A winch hook needs a gate that stops a ring from slipping out when the rope goes slack. It never carries the pull, only the weight of slack rope and hook, 10 N at most.

Datum is the pivot axis; x points out toward the hook's mouth, y down. The pivot passes through a 4.2 mm hole in a lug on the hook, 3 mm thick and 4.7 mm in radius. Two spring coils, 7.7 mm across, sit on the pivot, one each side of the lug, and reach 4.8 mm from the middle plane. A straight spring leg on each side runs down 14 mm at x = 3.5 and pushes outward.

The inside of the hook's tip, 8 to 10 mm thick, runs from x = 4, y = 36 up to x = 8, y = 30. The gate must rest there when shut and swing inward by at least 35 degrees. Salt spray. 20,000 a year.

With so little load, thin sheet is enough. The latch is a channel of 1 mm DC01, 12 mm wide, open toward the hook's shank. Its 10 mm inside width takes the lug and both coils.

The back's outer face is at x = 5 and it ends at y = 34, just where the tip's inside face passes. Shut, the end lands on the tip and can't swing out. At 12 mm it is wider than the tip, so it can't slip past. The spring legs press on the inside of the back.

The back starts 5 mm below the pivot, which leaves the coils free. Above that only two round ears of 4.8 mm radius go on, with 4.2 mm holes for a 4 mm rivet. The sides are 5.5 mm deep, which stiffens the channel.

A progressive die pierces the holes, notches the outline, folds up both sides over a 1 mm inside radius and cuts it off. Zinc plating follows.

CAD program (OpenSCAD, mm):

```openscad
// Latch. The origin is on the pivot axis, midway across the width; y points up here, so the free end is at y = -34.

$fn = 96;
eps = 0.01;

lug_hole = 4.2;
latch_t = 1;
latch_w = 12;
latch_l = 34;
latch_back = 5;
latch_side = 5.5;
latch_ear = 4.8;
latch_neck = 5;

function polar(radius, angle) = radius * [cos(angle), sin(angle)];

module latch_side() {
    linear_extrude(2 * latch_w, center = true) {
        // plate
        translate([latch_back - latch_side, -latch_l - eps])
            square([latch_side + eps, latch_l - latch_neck + 2 * eps]);
        // web
        polygon([
            [latch_back - latch_side, -2 * latch_neck],
            [latch_back - 2 * latch_t, -2 * latch_neck],
            [latch_back - 2 * latch_t, 0],
            polar(latch_ear, 200)
        ]);
        // ear
        circle(latch_ear);
    }
}

module channel() {
    core = [4 * latch_side - 4 * latch_t, latch_w - 4 * latch_t];
    translate([latch_back - 2 * latch_side, -latch_neck, 0])
        rotate([90, 0, 0])
            linear_extrude(latch_l - latch_neck)
                difference() {
                    offset(r = 2 * latch_t) square(core, center = true);
                    offset(r = latch_t) square(core, center = true);
                }
}

module ear() {
    linear_extrude(latch_t) {
        circle(latch_ear);
        translate([latch_back - 2 * latch_t - 2 * latch_ear, -latch_neck - eps])
            square([2 * latch_ear, latch_neck + eps]);
    }
}

difference() {
    intersection() {
        union() {
            channel();
            for (z = [latch_w / 2 - latch_t, -latch_w / 2])
                translate([0, 0, z]) ear();
        }
        latch_side();
    }
    cylinder(h = 2 * latch_w, d = lug_hole, center = true);
}
```
